Each wheel pod of our AGV houses two servo drivers, low down beside its cross tube. They need a floor to stand on, which also shuts their bay from below.

Zero is the tube's upright side; heights are from the ground. The pod's walls are 200 mm apart. The tube's underside is at 26 mm and its lower corner has a 15 mm radius. Opposite, a splash wall stands 146.9 mm from the tube, with its lower edge at 28 mm. All of these are steel.

A driver is 70 mm wide and 110 mm long and weighs 0.4 kg. It has a 3 mm foot with M4 × 8 screws 124 mm apart lengthways. After welding, a 30 mm boring bar crosses the pod at a height of 60 mm. Nothing may hang below 25 mm. Expect dust and jolts from floor joints. Forty a year.

The drivers weigh little, so the screws and the boring bar decide this part, not strength. It is a flat S355 plate, 6 mm thick, laser-cut and welded to the walls, the tube and the splash wall. That stiffens the pod and closes the drivers' bay from below.

Its underside is at 28 mm, level with the splash wall's lower edge. The top is then at 34 mm, and the boring bar passes 11 mm above it.

At that height the tube's corner is still curving away. The plate is therefore 148.6 mm long, 1.7 mm more than the space between the upright faces, so that its top edge meets the curve without a gap. It is 200 mm wide.

Four M4 threads hold the drivers side by side, 90 mm between centres, with 20 mm between them for air and leads. The screws go 5 mm into the 6 mm plate, so nothing stands out underneath.

The part in CadQuery (millimetres):

```python
"""Pod shelf. Here y = 0 is the pod's steering axis, and the tube's upright side lies at y = -252.9; z = 0 is the plate's underside, 28 mm above the ground."""

import math
import cadquery as cq

LIFT = 300
BOX_Y = 1115
LINK_L = 560
LUG_REACH = 55
PIVOT_Y = BOX_Y - LUG_REACH
REACH = math.sqrt(LINK_L**2 - LIFT**2)
BOGIE_Y = PIVOT_Y - REACH
BEAM = (100, 150)
BEAM_R = 15
BEAM_Z = 26
BEAM_Y = BOGIE_Y - LUG_REACH - BEAM[0] / 2
POD_Y = 785
POD_W = 110
POD_WALL = 10
POD_INSIDE = POD_W - POD_WALL
POD_TUBE_Y = BEAM_Y - POD_Y
SHELF_Z, SHELF_T, SHELF_Y = 28, 6, (POD_TUBE_Y + BEAM[0] / 2, -106)  # below the boring bar
SHELF_LAP = BEAM_R - math.sqrt(BEAM_R**2 - (BEAM_Z + BEAM_R - SHELF_Z - SHELF_T) ** 2)  # into the tube's round corner
DRIVER_AT = [(-45, -179), (45, -179)]
DRIVER = (70, 110, 34)


def ears(size, spots, axis=0):
    """The two fixing holes of each of these units."""
    reach = size[axis] / 2 + 7
    return [(x + s * reach * (1 - axis), y + s * reach * axis) for x, y in spots for s in (1, -1)]


back = SHELF_Y[0] - SHELF_LAP

result = (
    cq.Workplane("XY", origin=(0, back, 0))
    .box(2 * POD_INSIDE, SHELF_Y[1] - back, SHELF_T, centered=(True, False, False))
    .faces(">Z")
    .workplane(origin=(0, 0, 0))
    .pushPoints(ears(DRIVER, DRIVER_AT, 1))
    .hole(4)
)
```
